- Squeezes a slotted shaft end onto a servo's 8 mm shaft, so that 3.2 N m passes without slip. The customer tightens and loosens it.
- Datum: shaft axis; z = 0 at the slotted end.
- Slotted end: 10.99 mm across from z 0 to 5, then 10 mm to z 8, where a 12 mm shoulder starts.
- A 1.7 mm hole crosses one slot at z 2.5. It can be used to keep the slack collar from turning or sliding; nothing may come within 4 mm of the axis.
- Access: a straight 5 mm hole in the surrounding flange, square to the shaft, its line 10 mm off the axis at z 4.
- The flange's bore round the collar is 30 mm.
- Turns at up to 1,000 rpm. 1,200 a year.

A single screw reached from the side calls for a one-slit collar. It is C45, turned and reamed, cross-drilled, slit and blackened.

It is 25 mm across and 8 long, with an 11 mm bore. The slit is 1.3 mm wide. Opposite it a notch runs out to 7.2 mm radius and leaves 5.3 mm of metal as a hinge, so the screw's force goes into closing the bore.

The M3 screw lies at mid-length, z 4, and 9 mm off the axis. Its 2.5 mm key still passes the access hole: 1 mm of offset plus 1.44 mm to the key's corners is inside the hole's 2.5 mm radius. At 2 N m I estimate 5 N m of grip at the loosest fit, to be tested.

A 1.5 mm hole takes a spring pin, 8 mm long, pressed in flush. Its tip stands 4.5 mm from the axis, in the hole across the slot, so the screw stays in line with the access hole. A small flat on the rim helps the balance.

The model, in CadQuery:

```python
"""Clamp collar."""

import cadquery as cq

EDGE = 0.3
CLEARANCE = {2.5: 2.9, 3: 3.4}
CBORE_D = 5.8  # for an M3 cap screw
SHAFT_Z0 = -27
COLLET_D = 11
SHOULDER_Z = -19
COLLET_POSE, COLLAR_POSE = 10, 60  # angles of the shaft's slots and of the collar's slit about the shaft axis, as assembled
COLLAR_D, COLLAR_T = 25, SHOULDER_Z - SHAFT_Z0
COLLAR_SLIT, COLLAR_NOTCH_R = 1.3, 7.2
COLLAR_FLAT_R, COLLAR_FLAT_ANGLE = 11.6, 210
COLLAR_SCREW_X, COLLAR_SEAT_Y = 9, 3.5
PIN_D = 1.5
PIN_Z = -24.5
PIN_ANGLE = 180
COLLAR_PIN_ANGLE = PIN_ANGLE + COLLET_POSE - COLLAR_POSE


def collar_pin_hole():
    return (
        cq.Workplane("YZ", origin=(0, 0, PIN_Z - SHAFT_Z0))
        .circle(PIN_D / 2)
        .extrude(COLLAR_D / 2)
        .rotate((0, 0, 0), (0, 0, 1), COLLAR_PIN_ANGLE)
    )


def collar_screw_seat():
    return cq.Workplane("XZ", origin=(COLLAR_SCREW_X, COLLAR_SEAT_Y, COLLAR_T / 2))


collar = (
    cq.Workplane("XY")
    .circle(COLLAR_D / 2)
    .circle(COLLET_D / 2)
    .extrude(COLLAR_T)
    .faces(">Z")
    .edges()
    .chamfer(EDGE)
    .faces("<Z")
    .edges(cq.selectors.RadiusNthSelector(-1))
    .chamfer(EDGE)
)

collar = (
    collar
    .cut(collar_screw_seat().circle(CBORE_D / 2).extrude(-COLLAR_D))
    .cut(collar_screw_seat().circle(CLEARANCE[3] / 2).extrude(COLLAR_SEAT_Y))
    .cut(collar_screw_seat().circle(3 / 2).extrude(COLLAR_D))
    .cut(collar_pin_hole())
)

# slit, and the notch that it hinges on
slit = (
    cq.Workplane("XY")
    .box(COLLAR_D, COLLAR_SLIT, COLLAR_T, centered=(False, True, False))
    .translate((-COLLAR_NOTCH_R, 0, 0))
)
# balancing flat
flat = (
    cq.Workplane("XY")
    .box(COLLAR_D, COLLAR_D, COLLAR_T, centered=(False, True, False))
    .translate((COLLAR_FLAT_R, 0, 0))
    .rotate((0, 0, 0), (0, 0, 1), COLLAR_FLAT_ANGLE)
)

result = collar.cut(slit).cut(flat)
```
